A screw lift raises the radar until a flat plastic piston comes up under a metal block. Something soft must sit between them and stay squeezed, so that the raised radar cannot jump on its screw. The lift presses with about 1 kN and should stop with the piston 6 mm below the block.

From the axis of the screw, which is 16 mm across and turns: the block has two screw heads underneath at (±21, 0), 7 mm wide and 4 high. The piston has four on top at (±20, ±20), 9.5 mm wide and 2.8 high. Both parts are 56.7 mm square; round the screw the block has a 26 mm hole and the piston one of 17.5. The piece stays on the block when the piston leaves. It works inside a closed column, from -10 to 45 °C. Make 40 a year.

The screw heads leave a free strip across the middle, so the buffer is a rounded rectangle of 28 x 44 mm. Its corners, rounded by 6 mm, pass the piston's heads with 1.9 mm to spare, and its sides the block's with 3.5, before it is squeezed.

It is 8 mm thick and is pressed to 6. At 6 mm the block's 4 mm heads still clear the piston by 2 mm. A 20 mm hole leaves 2 mm round the turning screw; squeezed, the rubber bulges by about 1.5 mm and takes up most of that.

Outside the block's 26 mm hole it bears on 670 mm², so 1 kN gives 1.5 MPa. A medium NBR should yield by about a quarter at that pressure, which is the 2 mm wanted; the hardness is to be settled by test.

The rubber is NBR, which stands grease and is still elastic at -10 °C. EPDM stays elastic through the temperature range too, but it swells and softens in mineral grease, and a lift screw 2 mm away has to run greased. A flat shape needs no mould: it is laser-cut from sheet and glued under the block.

The part in CadQuery (millimetres):

```python
"""Lift buffer, of NBR sheet, which stands the screw's grease."""

import cadquery as cq

BUFFER_T = 8

# the piston presses it at the end of the stroke, so that the raised pod cannot jump
buffer = (
    cq.Workplane("XY")
    .rect(28, 44)
    .extrude(BUFFER_T)
    .edges("|Z")
    .fillet(6)
    .faces(">Z")
    .workplane()
    .hole(20)
)

result = buffer
```
